- Carries the drive of a robot's tool axis through the forearm, inside a turning tube, from a belt pulley at the elbow to a bevel gear at the wrist.
- Datum: the bevel gears' common apex; distances run back along the rod.
- Bevel gear: 9 mm bore from 9.6 to 22 mm. Pulley: 9 mm bore from 876 to 897 mm. Both have keyways for 3 × 10 mm keys to DIN 6885.
- Needle bearings without inner rings, for a 9 mm shaft, at 24 to 34 and 860.5 to 870.5 mm.
- Bronze bushes, 9 mm, centred at 307 and 591 mm.
- Bronze thrust washers, 2 mm thick, between the hubs and the tube's ends, at 22 to 24 and 874 to 876 mm.
- Up to 3790 rpm either way, 0.46 N m at peak.
- The rod goes in from the wrist's end, through all four supports.
- Greased. 300 a year.

The needles run straight on the rod, so its surface has to be hard. That rules out plain bright bar. I saw a length of hardened shafting, cut the keyways and grind it centreless to 9 mm.

It keeps one diameter from end to end. A shoulder would stop it from sliding through its supports, and centreless grinding likes a plain bar. Washers and hubs place it lengthwise instead. It runs from 10 to 897 mm, so it is 887 mm long, with 0.5 mm chamfers to enter the needles.

The keyways are 1.8 mm deep, centred at 16.5 and 884 mm, each inside its hub.

The longest span between supports is 284 mm, which with rigid supports puts the first whirling speed near 13,700 rpm, over three times the running speed. At peak torque the whole rod winds up by about half a degree.

The model, in FreeCAD:

```python
"""J6 rod."""

import FreeCAD as App
import Part
from FreeCAD import Vector

FOREARM_LENGTH = 738
X = Vector(1, 0, 0)
LEAD_IN = 0.5
PULLEY_HUB, PULLEY_LENGTH = 8, 21
BELT_LINE = (PULLEY_HUB + PULLEY_LENGTH) / 2
KEY_3 = (3, 10, 1.8)  # width, length, depth of the shaft's keyway
J6_RUN = 144.5  # belt plane
ROD_DIAMETER = 9
ROD_START = 10
ROD_END = FOREARM_LENGTH + J6_RUN + BELT_LINE
ROD_KEYWAYS = [16.5, ROD_END - 13]


def key_in(key, shaft, z):
    """A square key, DIN 6885 A, in its seat on the +x side of a shaft, with its middle at z."""
    width, length, depth = key
    floor = shaft / 2 - depth
    radius = width / 2
    half = (length - width) / 2
    low, high = z - half, z + half
    outline = Part.Wire([
        Part.LineSegment(Vector(floor, radius, low), Vector(floor, radius, high)).toShape(),
        Part.Arc(Vector(floor, radius, high), Vector(floor, 0, high + radius), Vector(floor, -radius, high)).toShape(),
        Part.LineSegment(Vector(floor, -radius, high), Vector(floor, -radius, low)).toShape(),
        Part.Arc(Vector(floor, -radius, low), Vector(floor, 0, low - radius), Vector(floor, radius, low)).toShape(),
    ])
    return Part.Face(outline).extrude(X * width)


bar = Part.makeCylinder(ROD_DIAMETER / 2, ROD_END - ROD_START, Vector(0, 0, ROD_START))
bar = bar.makeChamfer(LEAD_IN, [e for e in bar.Edges if isinstance(e.Curve, Part.Circle)])
for z in ROD_KEYWAYS:
    bar = bar.cut(key_in(KEY_3, ROD_DIAMETER, z))

result = bar
Part.show(result)
```
